A robot's battery pack sits in a moulded bay and must not rattle. One kind of cushion serves three places: the bay's roof, its front wall and one end wall.

- Pack: nominally 70 x 37.2 x 37.2 mm, 200 g. Makers' packs may be 1 mm larger each way.
- With the nominal pack pushed to the opposite side, the gap is 2.0 to 2.2 mm at each place.
- The smallest of the three faces is about 37 x 37 mm.
- The cushion must stay in place when the owner changes the pack.
- A bump that stops the robot from 0.29 m/s within 1 mm presses the pack on one cushion with 8.4 N.
- 300,000 a year.

The gap runs from about 2.1 mm with a nominal pack to 1.1 mm with the largest, so the cushion has to be springy and well over 2 mm thick. Foam of 3 mm is squeezed by about 30 percent in the first case and by 60 to 67 percent in the second. Both still leave it some give.

The pad is 30 x 16 mm, which fits all three faces, so one part does for every place. An 8.4 N bump on 480 mm² is 17.5 kPa. The foam may yield further for that moment, with the wall close behind it.

I cut it from self-adhesive sheet on a steel-rule die. The adhesive keeps it on the wall when the pack slides out. Corners rounded by 1 mm are less likely to peel.

CAD program (OpenSCAD, mm):

```openscad
// Battery cushion, lying flat with its middle on the origin.

$fn = 96;

CUSHION_T = 3;

module rect(x0, x1, y0, y1, r = 0) {
    translate([(x0 + x1) / 2, (y0 + y1) / 2])
        offset(r = r)
            square([abs(x1 - x0) - 2 * r, abs(y1 - y0) - 2 * r], center = true);
}

linear_extrude(height = CUSHION_T)
    rect(-15, 15, -8, 8, 1);
```
